A robot waiter's head shows two lit eyes behind a dark visor and must come off for service; 300 are needed a year. The datum is the centre of the neck's top rim, x forward (mm): the neck is about 103 across and has three M3 inserts 14 below the rim, at 75, 180 and -75 degrees from the front, with faces at 52.8 radius. The eye board, 156 x 62, is centred 125 up on four 6 mm spacers with M3 studs on 26 x 48, and its lead comes up the neck with a loop of slack; the visor, 2 thick and bent to a 96.3 inner radius, screws on at each side at x = 0, 94 and 116 up. The top may be 220 up at most. It gets knocks, wiping and being lifted by hand.

A head is wide above and narrow at the neck, 192 against 112 mm here, and hollow. Formed halves would put a seam on it. Rotomoulding makes the closed shell in one piece from a cheap tool, which suits 300 a year. It is moulded shut in PA6 with a 3 mm wall, and the neck is then opened on a router.

The neck skirt has a 106 mm bore. It slips over the neck and bears on the faces of the three inserts, so three points locate it and not the whole moulded bore. Its screw holes are 3.2 mm.

The eyes need a flat seat, so the face has a bay 74 high with its back 58 ahead of the neck's axis. The bay widens toward the front so that the mould can draw, and its rim is rounded to 6 mm. An 18 mm hole in its back passes the lead.

Board and visor screw into heat-set inserts, since threads cut in a 3 mm plastic wall would not last through repeated service.

The model, in FreeCAD:

```python
"""Head. x is forward and z is measured up from the floor: the centre of the neck's top rim lies at (0, 0, 1270)."""

import math
import FreeCAD as App
import Part
from FreeCAD import Vector

SIDES = (1, -1)
HEAD_FOOT = 1249
HEAD_WALL = 3
HEAD_ROWS = [(1222, 60, 60, 60, 2, 2), (1246, 56, 56, 56, 2, 2), (1268, 56, 56, 56, 2, 2), (1285, 74, 60, 60, 2, 2), (1306, 96, 74, 72, 2, 2),
             (1340, 112, 95, 90, 2, 2), (1362, 117, 104, 96, 2, 2), (1392, 118, 108, 96, 2, 2), (1430, 109, 100, 89, 2, 2), (1462, 84, 75, 69, 2, 2),
             (1481, 49, 44, 41, 2, 2), (1487, 26, 24, 22, 2, 2), (1489, 6, 6, 6, 2, 2)]
MOUTH_Z, MOUTH_W, LIP = 1318, 22, 2.5
INSERT_D = 4
NECK_SCREW_Z = 1256
NECK_SCREW_ANGLES = (75, 180, -75)
EYE_X, EYE_Z, EYE_BAY, BAY_R = 58, 1395, 74, 6  # the bay behind the visor
EYE_SCREWS = (26, 48)
EYE_HOLE = 18
VISOR_R = 96.3
VISOR_T = 2
VISOR_SCREW_Z = (1364, 1386)
UP = Vector(0, 0, 1)
DOWN = Vector(0, 0, -1)
AHEAD = Vector(1, 0, 0)


def grid(width, height, x=0, y=0):
    return [(x + i * width / 2, y + j * height / 2) for i in SIDES for j in SIDES]


def totals(steps):
    """The running totals of the steps, from 0."""
    marks = [0]
    for step in steps:
        marks.append(marks[-1] + step)
    return marks


def last_mark(marks, value):
    """The index of the last of the rising marks that value has reached."""
    return sum(m <= value for m in marks) - 1


def faired(rows, span):
    """A curve through the rows that never overshoots them, as a function of 0..1; span measures from one row to the next."""
    steps = [span(a, b) for a, b in zip(rows, rows[1:])]
    marks = totals(steps)
    rates = [[(v - u) / h for u, v in zip(a, b)] for a, b, h in zip(rows, rows[1:], steps)]
    slopes = [rates[0], *([3 * (g + h) / ((g + 2 * h) / p + (2 * g + h) / q) if p * q > 0 else 0 for p, q in zip(a, b)]
                          for a, b, g, h in zip(rates, rates[1:], steps, steps[1:])), rates[-1]]

    def row(share):
        k = min(max(last_mark(marks, share * marks[-1]), 0), len(steps) - 1)
        h = steps[k]
        t = (share * marks[-1] - marks[k]) / h
        return [(1 + 2 * t) * (1 - t) ** 2 * a + t * (1 - t) ** 2 * h * p + t * t * (3 - 2 * t) * b + t * t * (t - 1) * h * q
                for a, b, p, q in zip(rows[k], rows[k + 1], slopes[k], slopes[k + 1])]
    return row


def rise(a, b):
    return math.hypot(b[0] - a[0], max(abs(v - u) for u, v in zip(a[1:4], b[1:4])))


head_row = faired(HEAD_ROWS, rise)


def oval(u, n):
    """A point of the unit section of fullness n: u is 0 at its crown, 1 and -1 at its sides."""
    c, s = math.cos(u * math.pi / 2), math.sin(u * math.pi / 2)
    r = (abs(c) ** n + abs(s) ** n) ** (-1 / n)
    return c * r, s * r


def head_surface(s, u):
    z, front, back, half, n, _ = head_row(s)
    c, w = oval(u, n)
    above = (z - MOUTH_Z - (half * w) ** 2 / 150) / 7
    lips = LIP * math.exp(-(half * w / MOUTH_W) ** 2 - above ** 2) * (3 * above ** 2 - 0.3)
    return Vector(front * c + lips if c > 0 else back * c, half * w, z)


def normal(surface, s, u):
    """The outward normal of a surface."""
    cross = lambda s, u: (surface(s, u + 0.005) - surface(s, u - 0.005)).cross(surface(s + 0.002, u) - surface(s - 0.002, u)).normalize()
    outward = surface(0.3, 0) - (surface(0.3, 1) + surface(0.3, -1)) * 0.5
    return cross(s, u) * math.copysign(1, cross(0.3, 0).dot(outward))


def level(surface, u, reached, low=0.0, high=1.0):
    """Where along a surface a condition on its point comes true."""
    for _ in range(30):
        low, high = (low, (low + high) / 2) if reached(surface((low + high) / 2, u)) else ((low + high) / 2, high)
    return low


def spot(surface, z, u):
    """Point and normal of an upright surface at a height."""
    s = level(surface, u, lambda p: p.z > z)
    return surface(s, u), normal(surface, s, u)


def stations(surface, count, weight, lead):
    """Where to put count sections: closer together where the surface turns, and by lead at its two ends."""
    lines = [[surface(k / 600, u) for k in range(601)] for u in (-1, 0, 1)]
    ways = [[q - p for p, q in zip(line, line[1:])] for line in lines]
    need = [max(w[k].Length + weight * math.degrees(w[k].getAngle(w[max(k - 1, 0)])) for w in ways) for k in range(600)]
    mean = sum(need) / 600
    need = [v + (lead[0] * math.exp(-k / 15) + lead[1] * math.exp((k - 599) / 15)) * mean for k, v in enumerate(need)]
    need = [sum(near := need[max(k - 8, 0):k + 9]) / len(near) for k in range(600)]
    run = totals(need)
    spots = []
    for k in range(count):
        r = run[-1] * k / (count - 1)
        i = min(last_mark(run, r), 599)
        spots.append((i + (r - run[i]) / need[i]) / 600)
    return spots


def rings_under(surface, spots, turns, wall, ends):
    """Rings of points that lie a wall under the surface. The two end rings are flat: ends gives each one's inward way and depth."""
    rings = [[surface(s, u) - normal(surface, s, u) * wall if wall else surface(s, u) for u in turns] for s in spots]
    for k, (way, depth) in zip((0, -1), ends):
        face = surface(spots[k], 0).dot(way) + depth
        rings[k] = [p + way * (face - p.dot(way)) for p in rings[k]]
    return rings


def ring_wire(points):
    """A smooth closed wire through the points."""
    curve = Part.BSplineCurve()
    curve.interpolate(Points=points, PeriodicFlag=True, Parameters=[float(k) for k in range(len(points) + 1)])
    return Part.Wire([curve.toShape()])


def head_skin(wall=0):
    """The head with the bay for the eyes. It is lofted a quarter turn round, where its seam closes exactly."""
    rings = rings_under(head_surface, stations(head_surface, 50, 0.7, (3, 3)), [2 + k / 9 for k in range(36)], wall, ((UP, 0), (DOWN, wall)))
    wires = [ring_wire([Vector(-p.y, p.x, p.z) for p in ring]) for ring in rings]
    half = EYE_BAY / 2 + wall
    corners = [Vector(EYE_X + x, -120, EYE_Z + z) for x, z in ((-wall, -half), (80, -half - 3), (80, half + 3), (-wall, half))]
    bay = Part.Face(Part.makePolygon(corners + corners[:1])).extrude(Vector(0, 240, 0))
    inner = [e for e in bay.Edges if e.CenterOfMass.x < EYE_X + 1 and abs(e.CenterOfMass.y) < 1]
    bay = bay.makeFillet(4 + wall, inner)
    solid = Part.makeLoft(wires, True, False, False, 8).rotated(Vector(0, 0, 0), UP, -90).cut(bay).Solids[0]
    rim = [e for e in solid.Edges if isinstance(e.Curve, Part.BSplineCurve)
           and e.CenterOfMass.x > EYE_X / 2 and abs(e.CenterOfMass.z - EYE_Z) < EYE_BAY]
    return solid.makeFillet(BAY_R - wall, rim)


def seat(surface, z, u):
    """The place of a level screw on an upright surface: its point and its outward way."""
    point, way = spot(surface, z, u)
    return point, Vector(way.x, way.y, 0).normalize()


NECK_SEATS = [seat(head_surface, NECK_SCREW_Z, a / 90) for a in NECK_SCREW_ANGLES]
VISOR_SEATS = [(Vector(0, s * (VISOR_R + VISOR_T), z), Vector(0, s, 0)) for s in SIDES for z in VISOR_SCREW_Z]
EYE_FACE = Vector(EYE_X, 0, EYE_Z)


def bore(point, way, d, depth):
    """A drill for a hole of this depth, made against the outward way."""
    return Part.makeCylinder(d / 2, depth + 3, point - way * depth, way)


def head_bores():
    bores = [bore(p, way, 3.2, 6) for p, way in NECK_SEATS]
    bores += [bore(p - way * VISOR_T, way, INSERT_D, 8) for p, way in VISOR_SEATS]
    bores += [bore(EYE_FACE + Vector(0, y, z), AHEAD, INSERT_D, 6) for y, z in grid(*EYE_SCREWS)]
    return bores + [bore(EYE_FACE, AHEAD, EYE_HOLE, 10)]


head = head_skin()
head = head.cut(Part.makeBox(300, 300, 100, Vector(-150, -150, HEAD_FOOT - 100)))
head = head.cut(head_skin(HEAD_WALL))
head = head.cut(head_bores())

result = head
Part.show(result)
```
